This part joins two folding propeller blades to the motor of a spraying drone.

- Motor: a 10 mm pilot, 3 mm high, and four M4 threads on a 23 mm circle.
- Each blade swings on a 10 mm steel sleeve, 10.9 mm long, 29 mm from the rotor axis. An M6 × 25 bolt clamps the sleeve.
- The blade root is 32 mm wide and 6 mm thick. With its washers it needs exactly 9.4 mm of height, or its spring washer loses its preload.
- A flat 3 mm cap plate closes the top and shares the blade's pull.
- At 3,800 rpm each blade pulls outward with 2.5 kN. Motor torque peaks at 7.6 N m.
- Stowed, both blades point the same way. They may lean toward each other by 2.5°, then must stop.
- Outdoors, in chemical mist. 800 a year.

Two blades pulling at 2.5 kN each and an exact washer height call for a stiff metal part, so I mill the hub from 6061-T6. It is then black anodised, because bare aluminium would pit in the chemical mist where it touches the steel sleeves and bolts.

The base is a round-ended bar, 88 × 30 mm and 12.5 mm thick. A block in the middle rises to 21.9 mm, and the cap plate rests on it. This fixes the 9.4 mm for root and washers however hard the screws are tightened. The block is 24.7 mm long, so a blade root meets its side at 2.5° of lean and stops there.

Each sleeve stands in a 10 mm seat, 1.5 mm deep. The seat is nearer to the blade than the cap is and takes about 60% of the pull, 1.5 kN over 10 × 1.5 mm, or 100 MPa. Below it, 11 mm of M6 thread holds the bolt. A 10.1 mm bore centres the hub on the motor's pilot, and four 4.5 mm holes go right through base and block for the motor screws.

The model, in FreeCAD:

```python
"""Prop hub."""

import math
import FreeCAD as App
import Part
from FreeCAD import Vector

DIAGONALS = (45, 135, 225, 315)
HUB_PCD = 23
PILOT_D = 10
HUB_T = 12.5
HUB_W = 30
BLADE_Y = 29
WASHER_T = 1
ROOT_D = 32
ROOT_THICK = 6
BLADE_PIN = 10
PIN_SUNK = 1.5
WAVE_GAP = 1.4
HUB_H = HUB_T + ROOT_THICK + 2 * WASHER_T + WAVE_GAP
TOE_IN = 2.5  # stowed blades lean toward each other until their roots meet the hub's block
HUB_BLOCK = BLADE_Y - ROOT_D / 2 / math.cos(math.radians(TOE_IN)) - HUB_W / 2 * math.tan(math.radians(TOE_IN))
CLEAR = {3: 3.4, 4: 4.5, 5: 5.5, 6: 6.6}
Z = Vector(0, 0, 1)
SIDES = (-1, 1)


def sin(a):
    return math.sin(math.radians(a))


def cos(a):
    return math.cos(math.radians(a))


def polar(r, a):
    return (r * cos(a), r * sin(a))


def square_on(pcd):
    return [polar(pcd / 2, a) for a in DIAGONALS]


def rod(at, along, d, length):
    return Part.makeCylinder(d / 2, length, Vector(*at), along)


def hub_plan():
    r = HUB_W / 2
    a, b = Vector(r, BLADE_Y, 0), Vector(-r, BLADE_Y, 0)
    c, d = Vector(-r, -BLADE_Y, 0), Vector(r, -BLADE_Y, 0)
    outline = [
        Part.Arc(a, Vector(0, BLADE_Y + r, 0), b),
        Part.LineSegment(b, c),
        Part.Arc(c, Vector(0, -BLADE_Y - r, 0), d),
        Part.LineSegment(d, a),
    ]
    return Part.Face(Part.Wire([g.toShape() for g in outline]))


hub = hub_plan().extrude(Vector(0, 0, HUB_T))
block = Part.makeBox(HUB_W, 2 * HUB_BLOCK, HUB_H, Vector(-HUB_W / 2, -HUB_BLOCK, 0))
hub = hub.fuse(block).removeSplitter()

holes = [rod((0, 0, 0), Z, PILOT_D + 0.1, HUB_H)]
for p in square_on(HUB_PCD):
    holes.append(rod((*p, 0), Z, CLEAR[4], HUB_H))
for s in SIDES:
    holes.append(rod((0, s * BLADE_Y, 0), Z, 6, HUB_T))
    holes.append(rod((0, s * BLADE_Y, HUB_T), Vector(0, 0, -1), BLADE_PIN, PIN_SUNK))
for h in holes:
    hub = hub.cut(h)

result = hub.removeSplitter()
Part.show(result)
```
